- Stiffens a robot's sheet lid under a swivelling hose boom.
- Datum: the lid's underside, its front edge (y = 0) and centreline.
- The lid is 595 mm long, hinged at y -10 and resting on its rear rim.
- Boom foot above the lid: M5 screws at x ±49, y 28 and 68. The swivel's axis is at y 48.
- Load: 100 N down, 732 mm from that axis, in any direction.
- Signal lamp at y 503: 22 mm thread, clamped by a nut from below.
- Two lanyards that hold the lid open end on M5 screws at y 120, 15.5 mm down, one on each side.
- Room: the lid's end flanges turn in 12 mm and lie 29.5 mm below the datum.
- Damp air. One per lid, 300 a year.

With the boom pointing back, its load acts at y 780, beyond the rear rim. The rim then pushes up with 100 x 790 / 605 = 131 N, and the lid has to carry the bending forward to the boom's foot. Thin lid sheet can't, so a channel runs under nearly its whole length, from y 4 to 560.

It is 2 mm 5052, 120 mm wide to take the foot's screws, with sides 26 mm deep that pass 3.5 mm above the lid's front flange. The lanyard holes are the weak place: 131 N x 475 mm = 62 N m on about 610 mm³ gives 100 MPa, roughly half the yield, without counting the lid's help. With the boom sideways the channel twists, which is to be tested.

The open side faces down, so the flat web lies against the lid and can be bonded over its full area. The upright sides give the lanyards their screw holes. The lamp's hole is 23.5 mm, a little wide, because the lid locates the lamp.

CAD program (CadQuery, mm):

```python
"""Backing channel. Lies under the lid and carries the boom's moment to the lid's ends; its top is z = 0."""

import cadquery as cq

SIDES = (1, -1)  # left, right
CLEAR = {3: 3.4, 4: 4.5, 5: 5.5, 6: 6.6, 10: 10.5}  # clearance holes, ISO 273
LID_T = 1.5
LID_TOP = 215
LAMP_Y = 503
LAMP_HOLE = 22
BOOM_Y = 48
HAT_HOLES = (98, 40)
CHANNEL_HALF, CHANNEL_H, CHANNEL_T, CHANNEL_FROM, CHANNEL_TO = 60, 26, 2, 4, 560
LANYARD_Y = 120
LANYARD_Z = 198


def bar(half, height, radius):
    """A solid bar as long as the channel, standing on the channel's lower edge, its top edges rounded."""
    return (
        cq.Workplane("XY", origin=(0, CHANNEL_FROM, -CHANNEL_H))
        .box(2 * half, CHANNEL_TO - CHANNEL_FROM, height, centered=(True, False, False))
        .edges("|Y and >Z")
        .fillet(radius)
    )


HAT_SCREWS = [(a * HAT_HOLES[0] / 2, b * HAT_HOLES[1] / 2) for a in SIDES for b in SIDES]
CHANNEL_TOP = LID_TOP - LID_T

# sheet bent at a radius of one thickness
part = bar(CHANNEL_HALF, CHANNEL_H, 2 * CHANNEL_T).cut(
    bar(CHANNEL_HALF - CHANNEL_T, CHANNEL_H - CHANNEL_T, CHANNEL_T)
)

# boom screws and lamp hole in the web
part = (
    part.copyWorkplane(cq.Workplane("XY"))
    .pushPoints([(x, BOOM_Y + y) for x, y in HAT_SCREWS])
    .hole(CLEAR[5], CHANNEL_T)
    .copyWorkplane(cq.Workplane("XY"))
    .pushPoints([(0, LAMP_Y)])
    .hole(LAMP_HOLE + 1.5, CHANNEL_T)
)

# lanyard holes through both flanges
lanyard = (
    cq.Workplane("YZ", origin=(0, LANYARD_Y, LANYARD_Z - CHANNEL_TOP))
    .circle(CLEAR[5] / 2)
    .extrude(CHANNEL_HALF + 1, both=True)
)

result = part.cut(lanyard)
```
